In our 250 A contactor a coil spring presses each moving contact shut. We need the piece that locates the fixed end of that spring on its steel bracket.

Take the bracket's face as datum. The bracket is 5 mm thick there and has a reamed 6 mm hole, in a flat 25 mm wide. Nothing may stick out behind the bracket. The spring is 20 mm outside and 15 mm in the bore. It is 34 mm long when fitted, and its far end lies 36 mm from the datum, square to the hole.

The spring pushes with 85 N when the contactor is open and 120 N when it is closed. Its far end rocks by about 5° at each closing, a million times in all. The air is warm and dusty, and nobody will grease it. We build 1,000 contactors a year with two of these in each, so 2,000.

The spring needs a flat to push on, something in its bore to centre it, and a hold in the bracket's 6 mm hole. One turned piece gives all three. It is mild steel with a zinc coat, made in one chucking so that peg and spigot share an axis.

- **Disc, 20 × 2 mm.** It is as wide as the spring, so the whole end coil bears on it. Its thickness fills the 36 − 34 = 2 mm between bracket and spring. It lies flat on the bracket, so the 120 N only squeezes it.
- **Spigot, 13 mm across and 4 mm high.** In the 15 mm bore it leaves 1 mm all round. The spring can lean as its far end rocks, but can't walk off.
- **Peg, 6.05 mm across and 4 mm long.** It is a press fit in the reamed hole and ends 1 mm short of the bracket's back.

A 0.5 mm chamfer leads the peg into its hole, and another leads the spring over the spigot.

CAD program (build123d, mm):

```python
"""Spring seat."""

from build123d import *

UP = (Align.CENTER, Align.CENTER, Align.MIN)
DOWN = (Align.CENTER, Align.CENTER, Align.MAX)
SPRING_D = 20
SEAT_T, SPIGOT_D, SPIGOT_L, PEG_D, PEG_L, PEG_GRIP = 2, 13, 4, 6, 4, 0.05

with BuildPart() as peg:
    Cylinder(SPRING_D / 2, SEAT_T, align=UP)
    Cylinder(SPIGOT_D / 2, SEAT_T + SPIGOT_L, align=UP)
    Cylinder((PEG_D + PEG_GRIP) / 2, PEG_L, align=DOWN)
    ends = peg.edges().filter_by(GeomType.CIRCLE).sort_by(Axis.Z)
    chamfer([ends[0], ends[-1]], 0.5)

result = peg.part
```
